- Job: the left tail fin of a 53 g toy quadcopter styled as a twin-finned fighter jet. It is there for looks and leans outward.
- Datum: the middle of a slot's mouth in the foam body's flat pad. The slot runs fore and aft, 42.3 mm long, 3.75 mm wide and 5.8 mm deep.
- The pad's flat top reaches 29.5 mm forward, 31 mm aft, 3.6 mm inboard and 4.6 mm outboard of the datum.
- Keep clear of a rotor duct, 48.5 mm across, whose upright axis stands 29.4 mm inboard and 5 mm forward.
- Height limit: 52 mm above the pad.
- Load: the craft's whole weight, 0.52 N, on the tip when it lies upside down; also knocks against walls.
- It should add as little mass as possible at the tail.
- 100,000 a year.

A fin that hits walls should give and spring back, and it must be light, so I make it of EPP bead foam. It is moulded flat in a steam chest, with a blade 4.5 mm thick.

The blade leans 34° outward, away from the duct, and rises about 40 mm above the pad. Its chord tapers from about 54 mm at the root to 15.5 mm at the tip.

A foot 6.2 mm wide and 57.7 mm long spreads the load on the pad. Under it a tab, 42 × 3.6 mm and 5.5 mm deep, goes into the slot with 0.15 mm of play in all across its width and takes hot-melt glue.

The weight on the tip acts about 25 mm outboard of the tab: 0.52 × 25 = 13 N·mm. The tab's section modulus is 42 × 3.6²/6 = 91 mm³, so the stress is 0.14 MPa, against the 0.35 MPa that I allow for this foam.

Panel lines 0.4 mm deep are moulded into both faces.

CAD program (CadQuery, mm):

```python
"""Left fin, placed as on the craft: the nose points to -y, outboard is +x and up is +z.
The middle of the slot's mouth, the brief's datum, is at (29.4, 57, 42.8)."""

import math
import cadquery as cq

SIDES = (1, -1)
FOAM_DRAFT = 1.5
CORNER_R = 2.5
LINE_DEPTH = 0.4
PIP_D, PIP_H, PIP_PITCH, LONE_PIP_H = 0.8, 0.25, 1.3, 0.7
FIN_X, FIN_Z, FIN_CANT, FIN_T = 29.3, 45.9, 34, 4.5
FIN = [(28, -2.5), (70.5, 44), (86, 44), (96.5, 15.5), (82.5, -2.5)]
FIN_LINES = [[(83, 3), (92.5, 15), (83.5, 39.5), (72, 39.5)], [(67, 3), (78, 37)], [(39, 3), (71.5, 37)]]
FIN_ROSETTES = [(82, 28), (70, 27), (83.5, 16.5), (59, 15), (77.5, 6), (60.5, 5.5), (49, 5)]
FIN_PIPS = [*[(36 + 8 * k, 3 + 8.5 * k) for k in range(5)], (92.3, 21)]
FOOT_W, FOOT_Y0, FOOT_Y1 = 6.2, 28.3, 86
PAD_Z = 42.8
TAB_X, TAB_W, TAB_Y0, TAB_Y1, TAB_DEPTH = 29.4, 3.6, 36, 78, 5.5


def tan(degrees):
    return math.tan(math.radians(degrees))


def down(x, y, z):
    return cq.Plane(origin=(x, y, z), xDir=(1, 0, 0), normal=(0, 0, -1))


def heading(a, b):
    return math.degrees(math.atan2(b[1] - a[1], b[0] - a[0]))


def between(a, b, share=0.5):
    return tuple(u + (v - u) * share for u, v in zip(a, b))


def strokes(face, paths, width):
    """Lines of one width with round ends, as a cutter reaching LINE_DEPTH to both sides of the face."""
    lines = face
    for path in paths:
        for a, b in zip(path, path[1:]):
            lines = (
                lines.pushPoints([between(a, b)])
                .slot2D(math.dist(a, b) + width, width, heading(a, b))
                .extrude(LINE_DEPTH, both=True)
            )
    return lines


def rosette(x, y):
    ring = [math.radians(60 * k) for k in range(6)]
    return [(x, y), *[(x + PIP_PITCH * math.cos(a), y + PIP_PITCH * math.sin(a)) for a in ring]]


FIN_PLANE = cq.Plane(origin=(FIN_X, 0, FIN_Z), xDir=(0, 1, 0), normal=(1, 0, -tan(FIN_CANT)))


def make_left_fin():
    outline = cq.Sketch().polygon([*FIN, FIN[0]]).vertices(">Y or >X").fillet(CORNER_R)
    fin = (
        cq.Workplane(FIN_PLANE)
        .placeSketch(outline)
        .extrude(FIN_T / 2, both=True)
        .faces(cq.selectors.ParallelDirSelector(FIN_PLANE.zDir))
        .edges()
        .fillet(0.9)
    )
    fin = fin.cut(cq.Workplane("XY", origin=(0, 0, FIN_Z - 0.2)).rect(300, 300).extrude(-20))

    for s in SIDES:
        face = cq.Workplane(FIN_PLANE).workplane(offset=s * FIN_T / 2)
        rosette_pips = [pip for place in FIN_ROSETTES for pip in rosette(*place)]
        fin = (
            fin.cut(strokes(face, FIN_LINES, 1.2))
            .union(face.pushPoints(rosette_pips).circle(PIP_D / 2).extrude(PIP_H, both=True))
            .union(face.pushPoints(FIN_PIPS).circle(PIP_D / 2).extrude(LONE_PIP_H, both=True))
        )

    foot = (
        cq.Workplane("XY", origin=(FIN_X, (FOOT_Y0 + FOOT_Y1) / 2, PAD_Z))
        .rect(FOOT_W, FOOT_Y1 - FOOT_Y0)
        .extrude(FIN_Z - PAD_Z)
        .edges("|Z")
        .fillet(0.8)
    )
    tab = (
        cq.Workplane(down(TAB_X, (TAB_Y0 + TAB_Y1) / 2, PAD_Z))
        .placeSketch(cq.Sketch().rect(TAB_W, TAB_Y1 - TAB_Y0).vertices().fillet(1))
        .extrude(TAB_DEPTH, taper=FOAM_DRAFT)
    )
    return fin.union(foot).union(tab)


result = make_left_fin()
```
